Ear tag pliers need a moving half: a lower handle, a hub cheek and an upper jaw that drives a sliding pin downward. Positions are in mm from the pivot axis, tool open, x forward, y up.

- Turns 29.5° on a 13.97 mm journal, between shims 0.2 and 10 mm from the tool's middle plane, and stops against the frame both ways. The frame's cheek, 24 mm in radius, lies on the other side of that plane, 0.3 mm from it.
- Carries a 1.5 mm drive plate, 23 mm wide, under the jaw. Its sheet bends at (61.4, 24.6): the front flat falls 3° forward for 26 mm, the rear flat falls 20° toward the pivot. Two M3 screws sit 8.5 and 21.5 mm behind the bend, and two 2.5 mm spring pins 8.5 mm behind it, 7 mm either side.
- The pin's collar, 13.2 mm wide, passes up through plate and jaw.
- Handle spring, 8.4 mm inside, at (−35.4, −17.0).
- Lock button at radius 20, 232°: 4 mm stem, 5.4 mm spring, and a 7 mm E-clip on the stem, 3.4 mm short of its inner end, which locks into the frame.
- Loads: 424 N up on the plate, 68 mm out; 250 N at the handle's tip, 167 mm out.
- Outdoor use, 20,000 a year.

A handle, a bearing and a bed for the plate in one light, stiff piece suggest a die casting. It is A380, painted, with the pivot bore, threads and pin holes machined after casting.

The push on the plate is upward, so the plate lies against a cast bed under the jaw and the screws needn't carry the 424 N. The collar needs a slot, 15.2 mm at its narrowest. In a 20 mm body that would leave prongs of only 2.4 mm, so the jaw swells to 28 mm there and the prongs are about 6 mm wide.

The handle is a channel 11 mm wide, open toward the other handle. Its back grows from 3.5 to 5 mm toward the hub, and an R6 blend runs into the shut stop, where bending is greatest. The bore is 14 mm and runs directly on the journal. At the lock, a 6 mm well takes the spring, and a 4.1 mm hole guides the stem.

The part in CadQuery (millimetres):

```python
"""Lever."""

from math import cos, radians, sin, tan
import cadquery as cq

X, Y, Z = (1, 0, 0), (0, 1, 0), (0, 0, 1)


def pos(x, y=0, z=0):
    return cq.Location(cq.Vector(x, y, z))


def rot(axis, angle):
    return cq.Location(cq.Vector(0, 0, 0), cq.Vector(*axis), angle)


HALF, WALL = 10, 3.5  # half the body's thickness, and its walls
DRAFT, CORE_DRAFT, EDGE, CORNER, FLOOR_R = 1.5, 4, 1, 1.5, 0.8
HUB_R, LAP_R, LAP_GAP, THROAT_R = 24, 24.6, 0.3, 5
MIDLINE, SWING = -8.5, 29.5  # the handles mirror each other about the midline
OPEN_STOP, SHUT_STOP = 270 + MIDLINE, 180 + MIDLINE + SWING / 2
CORE_FROM, CORE_TO, RIB, RIBS, LOCK_BOSS = 10.5, 21, 3, 6, 7.6  # ribbed pockets inside the cheeks
LOBE_AT = 9
LOBE_R = 14.5
LEVER_LOBE = 48
ROOT_CORE, JAW_CORE, CORE_D = (-21.8, -20.8), (21, 21.5), 6.5  # cored from the far face
MARK_D = 8
MARK_DEPTH = 0.3
GRIP = [(-40, -26.5, -9.5, HALF, EDGE), (-55, -26.5, -10.5, 10, 2), (-70, -26.6, -12, 10, 3), (-85, -26.8, -13.6, 9.8, 4),
        (-100, -27.2, -15.2, 9.5, 4.5), (-115, -28, -17.2, 9.2, 4.5), (-130, -30, -20.8, 8.9, 4.5), (-142, -33, -25, 8.6, 4),
        (-152, -36.7, -30, 8, 3.5), (-158, -39, -34, 6.5, 2.5), (-161.5, -39.7, -36.5, 4.5, 1.5), (-163, -39.3, -38, 2, 0.5)]
ROOT_X, BACK, INNER = GRIP[0][:3]
STOP_R, STOP_FOOT, ROOT_R = 28, -29.5, 6  # each handle blends into its shut stop, where it is bent hardest
CHANNEL_W, CHANNEL_FROM, CHANNEL_TO, CHANNEL_DEEP, SLIDE_DRAFT = 11, 28.5, 142, 27, 3  # the handles are open toward each other
ROOT_WALL, TAPER_L = 5, 45  # their backs thicken toward the hub
SPRING_AT = 32.5
PEG_D, PEG_H, RIB_R = 6, 5, 1.2  # pegs of the handle spring, on ribs that blend into floor and walls
JAW_HEEL, JAW_RISE, JAW_L, JAW_TIP, LEVER_MARKS = 27.2, 3, 68, 86, [(-26, -16), (16.5, 16)]
SCOOP_AT, SCOOP_D, SCOOP_DEPTH, SCOOP_TILT, SCOOP_WAY = (26, -7.5), 24, 1.2, 9, 145
BED_DEPTH, FORK_FROM = 1, 59  # under the upper jaw
LEVER_POCKETS = [(31.2, 0, 7.4, 12), (40.5, 6, 4.6, 4.4), (40.5, -6, 4.6, 4.4), (47.5, 0, 4.6, 17)]  # along, across, length, width
SWELL_HALF, SWELL_FROM, SWELL_TO, SWELL_R = 14, 28, 50, 30  # the upper jaw is wider where its prongs carry the load
PLATE_TILT = 3
PLATE_OFF = 27.8
PLATE_T = 1.5
PLATE_KNEE = 60
PLATE_BEND = 23
PLATE_ROOT = 26
PLATE_TIP = 86
WINDOW_W = 15.2
WINDOW_R = 3
SCREWS = (8.5, 21.5)
SCREW_D = 3
DOWELS = [(-SCREWS[0], y) for y in (-7, 7)]
DOWEL_D = 2.5
DOWEL_L = 6
PIVOT_D = 14
LOCK_R = 20
LOCK_ANGLE = 232
LOCK_D = 4.1
LOCK_GUIDE = 2.4
LOCK_WELL = 3.5
LOCK_WELL_D = 6
LOCK_SEAT = HALF - LOCK_WELL - LOCK_GUIDE
FITTED = {"Handle spring": 44}
UPRIGHT, OVER = rot(X, -90), rot(X, 180)
MID = rot(Z, MIDLINE)
DRAW = rot(Z, JAW_RISE) * UPRIGHT  # the lever's slides draw along its z
PLATE = rot(Z, -PLATE_TILT) * pos(0, PLATE_OFF) * UPRIGHT
FOOT = pos(PLATE_KNEE) * rot(Y, -PLATE_BEND)  # the screwed end of the plate
HANDLE_SEAT = MID * pos(-SPRING_AT, -FITTED["Handle spring"] / 2) * UPRIGHT
LOCK = rot(Z, LOCK_ANGLE) * pos(LOCK_R)


def polar(r, angle):
    return cq.Vector(r * cos(radians(angle)), r * sin(radians(angle)), 0)


def at(place, *point):
    return cq.Vector((place * pos(*point)).toTuple()[0])


def meet(p, p_angle, q, q_angle):
    """Where two lines of the side view cross."""
    a, b = polar(1, p_angle), polar(1, q_angle)
    return p + a * ((q - p).cross(b).z / a.cross(b).z)


def placed(place, part):
    return cq.Workplane(obj=part.val().moved(place))


def polygon(points):
    return cq.Face.makeFromWires(cq.Wire.makePolygon([cq.Vector(p) for p in points], close=True))


def rounded(face, points, radius):
    """A face with its corners at the given points rounded."""
    corners = [min(face.Vertices(), key=lambda v: (v.Center() - cq.Vector(p)).Length) for p in points]
    return face.fillet2D(radius, corners)


def oblong(length, width, radius):
    return cq.Sketch().rect(length, width).vertices().fillet(radius)


def drafted(outline, height, angle, radius=0):
    """An outline drawn up with draft, and rounded at its top."""
    part = cq.Workplane().placeSketch(outline).extrude(height, taper=angle)
    return part.faces(">Z").edges().fillet(radius) if radius else part


def swollen_slab(outline):
    """A slab that thickens toward the fork."""
    bends = [(SWELL_FROM, HALF), (SWELL_TO, SWELL_HALF)]
    side = polygon([(2 * ROOT_X, HALF), *bends, (2 * JAW_TIP, SWELL_HALF), (2 * JAW_TIP, 2 * HALF), (2 * ROOT_X, 2 * HALF)])
    side = cq.Sketch().face(rounded(side, bends, SWELL_R).outerWire())
    part = drafted(outline, SWELL_HALF + 1, DRAFT).cut(cq.Workplane("XZ").placeSketch(side).extrude(2 * HUB_R, both=True))
    walls = part.faces().filter(lambda f: abs(f.normalAt().z) < 0.1)
    part = walls.edges().filter(lambda e: e.Center().z >= HALF - EDGE).fillet(EDGE)
    return part.union(part.mirror("XY"))


def sunk(place, outline, depth, angle=CORE_DRAFT, floor=0):
    """A pocket that goes down from a place."""
    return placed(place, drafted(outline, depth, angle, floor).mirror("XY"))


def well(place, d, depth, angle, floor=0):
    """A round pocket that goes down from a place."""
    cone = cq.Solid.makeCone(d / 2, d / 2 - depth * tan(radians(angle)), depth, cq.Vector(0, 0, 0), cq.Vector(0, 0, -1))
    part = cq.Workplane(obj=cone)
    return placed(place, part.faces("<Z").edges().fillet(floor) if floor else part)


def core(floor, length, width, radius, reach):
    """A slide's core: a rounded rectangle at its floor, which widens over its reach."""
    grow = reach * tan(radians(SLIDE_DRAFT))
    return sunk(floor * pos(0, 0, reach), oblong(length + 2 * grow, width + 2 * grow, radius + grow), reach, SLIDE_DRAFT, FLOOR_R)


def turned(profile):
    """A round piece from its (diameter, z) corners."""
    return cq.Workplane("XZ").polyline([(d / 2, z) for d, z in profile]).close().revolve(360, (0, 0, 0), (0, 1, 0))


def drilled(d, depth):
    """A blind hole that goes down from the origin, with the drill's point."""
    return turned([(0, 1), (d, 1), (d, -depth), (0, -depth - 0.3 * d)])


def grip():
    sections = []
    for x, back, inner, half, radius in GRIP:
        lean = half * tan(radians(DRAFT))
        outer = [(x, back + lean, -half), (x, back + lean, half)]
        inside = [(x, inner - lean, -half), (x, inner - lean, half)]
        section = polygon([(x, back, 0), outer[0], inside[0], (x, inner, 0), inside[1], outer[1]])
        section = rounded(rounded(section, outer, radius), inside, min(radius, EDGE))
        sections.append(section.outerWire())
    return cq.Workplane(obj=cq.Solid.makeLoft(sections))


def channel():
    """The hollow of the lower handle, round its spring's rib and peg."""
    taper = (ROOT_WALL - WALL) / TAPER_L
    floor = [(-HUB_R, BACK + ROOT_WALL), *[(x, back + max(WALL, ROOT_WALL - taper * (ROOT_X - x))) for x, back, *_ in GRIP[:9]]]
    below = (cq.Workplane("XY", origin=(0, 0, -HALF))
             .spline(floor).lineTo(floor[-1][0], -90).lineTo(-HUB_R, -90).close()
             .extrude(2 * HALF))
    seat = at(HANDLE_SEAT, 0, 0, 0)
    part = (core(DRAW * pos(-(CHANNEL_FROM + CHANNEL_TO) / 2, 0, -CHANNEL_DEEP), CHANNEL_TO - CHANNEL_FROM, CHANNEL_W, 3, CHANNEL_DEEP)
            .cut(below)
            .cut(sunk(HANDLE_SEAT * pos(0, 0, -10) * OVER, cq.Sketch().rect(7.5, 3 * HALF), 10, 15))
            .cut(placed(cq.Location(seat) * DRAW, turned([(0, -10), (PEG_D + 1.6, -10), (PEG_D, PEG_H), (0, PEG_H)]))))
    rib = part.edges().filter(lambda e: e.Center().x > ROOT_X and BACK + ROOT_WALL + 1 < e.Center().y < seat.y - 1)
    return part.newObject(part.faces("%EXTRUSION").edges().vals() + rib.vals()).fillet(RIB_R)


def handled(jaw):
    """The lower handle, the hub and a jaw with the given corners, as one solid casting."""
    foot = (STOP_FOOT, INNER)
    root = [polar(STOP_R, SHUT_STOP), foot, (ROOT_X - 5, INNER), (ROOT_X - 5, BACK), (BACK / tan(radians(OPEN_STOP)), BACK)]
    root_face = rounded(polygon([(0, 0), *root]), [foot], ROOT_R)
    root_face = rounded(root_face, [p for p in root if p is not foot], CORNER)
    jaw_face = rounded(polygon([(0, 0), *jaw]), jaw, CORNER)
    hub = cq.Face.makeFromWires(cq.Wire.makeCircle(HUB_R, cq.Vector(0, 0, 0), cq.Vector(0, 0, 1))).moved(rot(Z, LOCK_ANGLE))
    outline = hub.fuse(root_face, jaw_face).clean().Faces()[0]
    joints = [v.Center() for v in outline.Vertices() if abs(v.Center().Length - HUB_R) < 1e-4]
    joints.sort(key=lambda p: p.x)
    outline = rounded(rounded(outline, joints[:-1], 0.5), joints[-1:], THROAT_R)
    return (swollen_slab(cq.Sketch().face(outline.outerWire()))
            .intersect(cq.Workplane("XY", origin=(ROOT_X, 0, 0)).box(200, 200, 100, centered=(False, True, True)))
            .union(grip()))


def lap(lock_angle, lobes):
    """What lies free above a cheek: the room for the other cheek, and the pockets in this one."""
    face = rot(Z, lock_angle) * pos(0, 0, -LAP_GAP)
    pockets = (cq.Sketch()
               .circle(CORE_TO)
               .push([polar(LOBE_AT, angle - lock_angle) for angle in lobes]).circle(LOBE_R).reset()
               .clean()
               .circle(CORE_FROM, mode="s")
               .parray(CORE_TO, 0, 360, RIBS).rect(2 * CORE_TO, RIB, mode="s").reset()
               .push([(LOCK_R, 0)]).circle(LOCK_BOSS / 2, mode="s").reset()
               .clean()
               .vertices().fillet(CORNER).reset())
    room = well(pos(0, 0, HALF + 1 - LAP_GAP), 2 * LAP_R + 0.8, HALF + 1, 2, 0.5)
    return room.union(sunk(face, pockets, HALF - LAP_GAP - WALL, floor=FLOOR_R))


def lever_lap():
    """With a shallow pocket through which the lock's E-clip is pushed on."""
    clip = sunk(LOCK * pos(-3, 0, LAP_GAP) * OVER, oblong(13.8, 9.5, 3.5), LOCK_SEAT - LAP_GAP)
    return placed(OVER, lap(-LOCK_ANGLE, [-LEVER_LOBE])).union(clip)


def far_core(where):
    return well(pos(*where, -HALF) * OVER, CORE_D, 2 * HALF - WALL, 2.5, CORNER)


def plate_knee(z):
    """Where the two flats of the drive plate's bed meet, at a height above the middle of its sheet."""
    return meet(at(PLATE, 0, 0, z), -PLATE_TILT, at(PLATE * FOOT, 0, 0, z), PLATE_BEND - PLATE_TILT)


def plate_seat(reach=25):
    """The flat bed of the drive plate, the fork's slot and the pockets under the upper jaw."""
    bed, down, top = PLATE_T / 2, JAW_RISE - 90, JAW_HEEL * sin(radians(OPEN_STOP - 180 - JAW_RISE))
    heel, toe = at(PLATE * FOOT, -PLATE_ROOT - 0.8, 0, bed), at(PLATE, PLATE_TIP, 0, bed)
    corners = [heel, heel + polar(reach, down - SLIDE_DRAFT), toe + polar(reach + 5, down), toe, plate_knee(bed)]
    part = cq.Workplane("XY").polyline([(p.x, p.y) for p in corners]).close().extrude(SWELL_HALF + 1, both=True)
    part = part.union(core(DRAW * pos(FORK_FROM + 14, 0, top + 1) * OVER, 28, WINDOW_W, WINDOW_R, 15))
    for x, y, length, width in LEVER_POCKETS:
        part = part.union(core(DRAW * pos(x, y, top - WALL) * OVER, length, width, CORNER, reach))
    return part


def lever_casting():
    bed = PLATE_T / 2 - BED_DEPTH
    knee, heel = plate_knee(bed), polar(JAW_HEEL, OPEN_STOP - 180)
    jaw = [knee - polar(48, PLATE_BEND - PLATE_TILT), knee, at(PLATE, JAW_TIP, 0, bed), heel + polar(JAW_L, JAW_RISE), heel]
    scoop = pos(*SCOOP_AT, HALF) * rot(Z, SCOOP_WAY) * pos(SCOOP_D / 2, 0, -SCOOP_DEPTH) * rot(Y, SCOOP_TILT) * pos(-SCOOP_D / 2)
    part = handled(jaw)
    for hollow in (lever_lap(), channel(), plate_seat(), far_core(ROOT_CORE), far_core(JAW_CORE)):
        part = part.cut(hollow)
    part = part.cut(placed(scoop, turned([(0, 0), (SCOOP_D - 2, 0), (SCOOP_D + 4, 3), (0, 3)])))
    for p in LEVER_MARKS:
        part = part.cut(well(pos(*p, HALF), MARK_D, MARK_DEPTH, 30))
    return part


part = (lever_casting()
        .copyWorkplane(cq.Workplane("XY", origin=(0, 0, HALF)))
        .pushPoints([(0, 0)]).hole(PIVOT_D)
        .pushPoints([polar(LOCK_R, LOCK_ANGLE).toTuple()[:2]]).cboreHole(LOCK_D, LOCK_WELL_D, LOCK_WELL, HALF))
for x in SCREWS:
    part = part.cut(placed(PLATE * FOOT * pos(-x), cq.Workplane("XY").circle(SCREW_D / 2).extrude(15, both=True)))
for p in DOWELS:
    part = part.cut(placed(PLATE * FOOT * pos(*p, PLATE_T / 2) * OVER, drilled(DOWEL_D, DOWEL_L - PLATE_T + 0.3)))

result = part
```
